Please design the left half of a ball guide. Balls of 40 to 40.6 mm drop in at the top, roll forward between two driven wheels and leave through a port. The machine tilts 12° either way, and the balls must still roll.

Datum: the joint with the right half is x = 0; y points rearward, z up from the table.

- Inlet: vertical, centred on y = 46, top edge z = 237.2, inside a 47 mm collar.
- Wheels: 36.8 mm across, 12 wide, centred on x = 0, at (y, z) = (-41.0, 214.8) and (-53.9, 141.5). Shot 10° upward.
- Port: 43.5 mm, z = 183, in a shell whose inside is at about y = -78.
- Right half: 2.9 mm screws at (-11, 216), (-68.3, 213), (-68, 118), (-22, 146), (60, 170); 2.8 mm pegs at (0, 218), (-24, 122).
- Supports: pillars at x = -38, y = -14 and 44, top z = 110, one vertical screw each.
- Hold a two-wire lead, 1.3 mm a wire, at (61, 183).

20,000 a year.

Splitting the guide along the ball's path lets each half come out of a plain two-part mould, so this is an ABS injection moulding with 2 mm walls.

The channel is 42 mm across, 1.4 mm more than the largest ball. After the elbow it runs down at 16°, so it still falls 4° when the machine leans 12° the wrong way. Each wheel turns in a cup 39.6 mm across and 7.5 mm deep, which leaves 1.4 mm round it and 1.5 mm beside it. The muzzle widens to 43.5 mm to match the port.

A flat web joins these and takes the five screws and two pegs. Two channel-shaped feet reach out to the pillars. Their screws stand across the mould's draw, so each foot has a slot open at its end, not a hole that would need a slide.

A keyhole in the web's rear edge holds the lead. The barrel's wall also has a window with a tongue in it.

The model, in CadQuery:

```python
"""Left frame, drawn with the joint as the XY plane: X, Y and Z here are the brief's y, z and x."""

import math
import cadquery as cq

WALL = 2.2
THIN_WALL = 2.0
DRAFT = 1.0
FINE_DRAFT = 0.6
COVE = 1.1
CLEAR_D = 3.2
PEG_HOLE_D = 3.2
TILT_RANGE = 12
BOWL_TOP = 127
WAIST_Z = 220
BELLY_R = 95
WAIST_R = 75.8
BODY_LINE = ((BELLY_R, BOWL_TOP, 0), (79.3, 180, 380), (WAIST_R, WAIST_Z, 0))
PORT_Z, PORT_D = 183, 43.5
FLOOR_Z = 240
FEED_R = 46
SHOT_ANGLE, RAMP_ANGLE, SHOT_PASSES_Y, NIP_SETBACK = 10, TILT_RANGE + 4, -75, 28  # the ramp still falls at full tilt, and leads the ball under the upper tyre
GUIDE_D, ELBOW_R, CHUTE_TOP, MUZZLE_FROM = 42, 30, FLOOR_Z - WALL - 0.6, -58
WHEEL_D = 36
WHEEL_GAP = 38.5
CUP_D, CUP_DEPTH = 39.6, 7.5
FOOT_Z, FOOT_X, FOOT_YS, FOOT_THICK, FOOT_WIDTH, FOOT_HEIGHT = 110, 38, (-14, 44), 2, 16, 7.6
FRAME_BOTTOM, FRAME_FRONT = FOOT_Z - 1.6, -77.5
FRAME_OUTLINE = ((FRAME_FRONT, FRAME_BOTTOM, 4), (66, FRAME_BOTTOM, 4), (66, 222, 0), (-50, 222, 0), (-72.2, 218, 3), (-72.2, 195, 0), (FRAME_FRONT, 170, 0))
FRAME_SCREWS, FRAME_PEGS = ((-11, 216), (-68.3, 213), (-68, 118), (-22, 146), (60, 170)), ((0, 218), (-24, 122))
LEAD_CLIP, LEAD_CLIP_D, LEAD_CLIP_MOUTH = (61, 183), 3.4, 1.2  # a keyhole in the rear edge that holds the two-wire lead
WINDOW_FRONT, WINDOW_BACK, WINDOW_Z, WINDOW_HEIGHT, GUIDE_TONGUE_END, GUIDE_TONGUE_HEIGHT = -66, -14, 180, 26, -38, 13


def polar(radius, angle, about=(0, 0)):
    return about[0] + radius * math.cos(math.radians(angle)), about[1] + radius * math.sin(math.radians(angle))


def lean(length, draft=DRAFT):
    """How far a drafted face moves sideways over that length."""
    return abs(length) * math.tan(math.radians(draft))


NIP = polar(NIP_SETBACK, -SHOT_ANGLE, (SHOT_PASSES_Y, PORT_Z))
WHEELS = {name: polar(side * (WHEEL_D + WHEEL_GAP) / 2, 90 - SHOT_ANGLE, NIP) for name, side in (("upper", 1), ("lower", -1))}
RAMP_END = polar(7, -SHOT_ANGLE, NIP)
CHANNEL = ((FEED_R, CHUTE_TOP), (FEED_R, RAMP_END[1] + lean(FEED_R - RAMP_END[0], RAMP_ANGLE)), RAMP_END, polar(-24, -SHOT_ANGLE, NIP))


def outline(corners, closed=True):
    """A wire through corners (u, v) or (u, v, corner radius)."""
    points = [cq.Vector(corner[0], corner[1], 0) for corner in corners]
    line = cq.Workplane("XY")
    for i, corner in enumerate(corners):
        at = points[i]
        radius = corner[2] if len(corner) > 2 else 0
        start = at
        if radius:
            before = (points[i - 1] - at).normalized()
            after = (points[(i + 1) % len(points)] - at).normalized()
            half = before.getAngle(after) / 2
            start = at + before * (radius / math.tan(half))
            middle = at + (before + after).normalized() * (radius / math.sin(half) - radius)
            end = at + after * (radius / math.tan(half))
        line = line.lineTo(start.x, start.y) if i else line.moveTo(start.x, start.y)
        if radius:
            line = line.threePointArc((middle.x, middle.y), (end.x, end.y))
    return line.close() if closed else line.wire()


def tapered(sketch, wide, narrow, draft=DRAFT):
    """A sketch drawn from the height where it is widest to the other, with draft."""
    solid = sketch.extrude(abs(narrow - wide), taper=draft)
    if narrow < wide:
        solid = solid.mirror("XY")
    return solid.translate((0, 0, wide))


def pins(places, start, end, diameter):
    """Straight pins or pin holes along z."""
    return cq.Workplane("XY").workplane(offset=start).pushPoints(places).circle(diameter / 2).extrude(end - start)


def inside_corners(body):
    """The edges of a body at which two faces meet in a sharp inside corner."""
    solid = body.val()

    def is_inside_corner(edge):
        faces = edge.ancestors(solid, "Face").Faces()
        if len(faces) != 2:
            return False
        middle = edge.positionAt(0.5)
        one, other = [face.normalAt(middle) for face in faces]
        if one.cross(other).Length < 0.1:
            return False
        # just off an inside corner, square to the bisector, there is material
        return solid.isInside(middle + (one - other).normalized() * 0.01)

    return body.edges().filter(is_inside_corner)


def skin(line, depth):
    """The solid inside a surface that lies depth under a shell's outline, turned about y."""
    (r0, z0, _), (r1, z1, radius), (r2, z2, _) = line
    before = cq.Vector(r1 - r0, z1 - z0, 0).normalized()
    after = cq.Vector(r2 - r1, z2 - z1, 0).normalized()
    inward = cq.Vector(-before.y - after.y, before.x + after.x, 0) * (depth / (1 + before.dot(after)))
    corners = (
        (r0 - depth / before.y, z0),
        (r1 + inward.x, z1 + inward.y, radius - math.copysign(depth, before.cross(after).z)),
        (r2 - depth / after.y, z2),
        (0, z2),
        (0, z0),
    )
    return outline(corners).revolve(360, (0, 0, 0), (0, 1, 0))


def wheel_cup(side, centre, grow):
    """The room round one wheel, grown by a wall."""
    width = CUP_D + 2 * grow
    plan = cq.Workplane("XY").center(*polar(-side * 15, 90 - SHOT_ANGLE, centre)).slot2D(30 + width, width, 90 - SHOT_ANGLE)
    return tapered(plan, 0, CUP_DEPTH + grow).faces(">Z").edges().fillet(COVE + grow)


def ball_way(grow=0.0, past=0.0):
    """Chute, ramp, wheel cups and muzzle as one solid, grown by a wall; past lengthens the two mouths."""
    (top_y, top_z), elbow, ramp_end, end = CHANNEL
    path = outline(((top_y, top_z + past), (*elbow, ELBOW_R), (*ramp_end, ELBOW_R), end), closed=False)
    way = (
        cq.Workplane(cq.Plane(origin=(top_y, top_z + past, 0), xDir=(0, 0, -1), normal=(0, -1, 0)))
        .circle(GUIDE_D / 2 + grow)
        .sweep(path, transition="transformed")
    )
    r = PORT_D / 2 + grow
    muzzle = ((MUZZLE_FROM + 6 + grow, PORT_Z), (MUZZLE_FROM + 6 + grow, PORT_Z - r + 6), (MUZZLE_FROM + grow, PORT_Z - r, COVE + grow), (-BELLY_R - past, PORT_Z - r), (-BELLY_R - past, PORT_Z))
    way = way.union(outline(muzzle).revolve(360, (0, PORT_Z, 0), (1, PORT_Z, 0)))
    way = way.intersect(cq.Workplane("XY").box(600, 600, 100, centered=(True, True, False)))
    if grow == THIN_WALL:
        way = inside_corners(way).fillet(COVE + THIN_WALL)
    for side, centre in zip((1, -1), WHEELS.values()):
        way = way.union(wheel_cup(side, centre, grow))
    if grow == THIN_WALL:
        way = inside_corners(way).fillet(COVE + 0.4)
    return way


def frame_foot(y):
    """A channel that stands out from the web and lies on one of the pillars."""
    reach, sole = FOOT_X + 5, FOOT_Z - lean(FOOT_X, FINE_DRAFT)
    floor, inner, outer = FOOT_Z + FOOT_THICK - lean(reach - FOOT_X, FINE_DRAFT), FOOT_WIDTH / 2 - THIN_WALL, FOOT_WIDTH / 2
    foot = outline(((y - outer, sole, COVE + THIN_WALL), (y + outer, sole, COVE + THIN_WALL), (y + outer, sole + FOOT_HEIGHT), (y - outer, sole + FOOT_HEIGHT)))
    channel = outline(((y - inner, floor, COVE + 0.6), (y + inner, floor, COVE + 0.6), (y + inner, floor + 2 * FOOT_HEIGHT), (y - inner, floor + 2 * FOOT_HEIGHT)))
    slot = (
        cq.Workplane("XY", origin=(y, FOOT_Z + 1, reach - CLEAR_D / 2))
        .box(CLEAR_D, 4, 10)
        .edges("|Y")
        .fillet(CLEAR_D / 2 - 0.05)
    )
    return tapered(foot, 0, reach, FINE_DRAFT).cut(tapered(channel, reach, 0, FINE_DRAFT)).cut(slot)


def frame_half():
    """What both halves share: web, ball way and two feet; only the muzzle is seen."""
    beyond_muzzle = (
        cq.Workplane("XY", origin=(-BELLY_R - 1, PORT_Z, 0))
        .box(2 * (BELLY_R + 1 + MUZZLE_FROM - 8), 60, 60)
        .cut(skin(BODY_LINE, WALL + 1.8))
    )
    web = (
        outline(FRAME_OUTLINE)
        .extrude(THIN_WALL)
        .cut(cq.Workplane("XY").center(*LEAD_CLIP).circle(LEAD_CLIP_D / 2).extrude(THIN_WALL))
        .cut(cq.Workplane("XY").center(*LEAD_CLIP).box(10, LEAD_CLIP_MOUTH, THIN_WALL, centered=(False, True, False)))
    )
    half = ball_way(THIN_WALL).union(web)
    half = inside_corners(half).filter(lambda e: abs(e.Center().z - THIN_WALL) < 0.1).fillet(COVE)
    for y in FOOT_YS:
        half = half.union(frame_foot(y))
    half = inside_corners(half).filter(lambda e: e.Center().y < FOOT_Z + FOOT_HEIGHT).fillet(COVE)
    mouth = outline((
        (FEED_R, CHUTE_TOP - 2.5),
        (FEED_R + GUIDE_D / 2 - 0.2, CHUTE_TOP - 2.5),
        (FEED_R + GUIDE_D / 2 + 0.9, CHUTE_TOP),
        (FEED_R, CHUTE_TOP),
    )).revolve(360, (FEED_R, 0, 0), (FEED_R, 1, 0))
    return half.cut(beyond_muzzle).cut(ball_way(0, 1)).cut(mouth)


def side_window():
    """The window in the barrel's left wall, which leaves a guide tongue standing."""
    high, low, tongue = WINDOW_Z + WINDOW_HEIGHT / 2, WINDOW_Z - WINDOW_HEIGHT / 2, GUIDE_TONGUE_HEIGHT / 2
    return outline(((WINDOW_FRONT, low), (WINDOW_BACK, low), (WINDOW_BACK, high), (WINDOW_FRONT, high), (WINDOW_FRONT, WINDOW_Z + tongue),
                    (GUIDE_TONGUE_END, WINDOW_Z + tongue), (GUIDE_TONGUE_END, WINDOW_Z - tongue), (WINDOW_FRONT, WINDOW_Z - tongue)))


frame = (
    frame_half()
    .cut(tapered(side_window(), PORT_D / 2 + 3, 11))
    .cut(pins(FRAME_SCREWS, 0, THIN_WALL, CLEAR_D))
    .cut(pins(FRAME_PEGS, 0, THIN_WALL, PEG_HOLE_D))
    .mirror("XY")
)

result = frame
```
